When its parachute opens, a light aircraft hangs on a cross bobbin, and one plate at each end of the bobbin leads the pull into the keel's plywood web. Taking the bobbin's M4 screw as datum, the web ends 12 mm ahead and offers M4 bolts at 22 and 72 mm ahead; a 3 mm bulkhead stands right behind the web, with a slot 15.2 mm high and 2.2 mm wide for the plate. Each plate takes 300 N, in any direction from straight aft to straight down. A 2.5 mm cord can rub on its inner side and must not be cut. Forty a year.

All the pulls lie in the plate's own plane, so a flat strip is enough. I cut it on the laser from 2 mm 5052-H32 and tumble it, because the cord can rub on it and a sharp edge would cut the cord.

The plate is 87 mm long and 15 mm high with round ends, which passes through the bulkhead's slot. Three 4.2 mm holes take the bobbin's screw and the two bolts, and the face is bonded to the web as well.

A pull straight down is the worst. If the glue did nothing, the bending at the nearer bolt would be 300 × 22 = 6,600 N·mm. Across the hole that is about 90 MPa, roughly half the alloy's yield. A pull straight aft gives only 300/(4 × 2) = 37.5 MPa of bearing at the bobbin's screw.

The plate is flat and its holes are plain, so the same piece serves both sides.

CAD program (CadQuery, mm):

```python
"""Anchor plate. About the bobbin. Bonded and bolted to a keel web, it takes any pull from straight aft to straight down in its own plane."""

import cadquery as cq

BOBBIN_Y = 552
BOBBIN_BORE = 4.2
ANCHOR_T, ANCHOR_H, ANCHOR_SCREW_YS = 2, 15, (480, 530)

holes = [y - BOBBIN_Y for y in (*ANCHOR_SCREW_YS, BOBBIN_Y)]
result = (
    cq.Workplane("XY")
    .center(holes[0] / 2, 0)
    .slot2D(-holes[0] + ANCHOR_H, ANCHOR_H)
    .extrude(ANCHOR_T)
    .cut(
        cq.Workplane("XY")
        .pushPoints([(y, 0) for y in holes])
        .circle(BOBBIN_BORE / 2)
        .extrude(ANCHOR_T)
    )
)
```
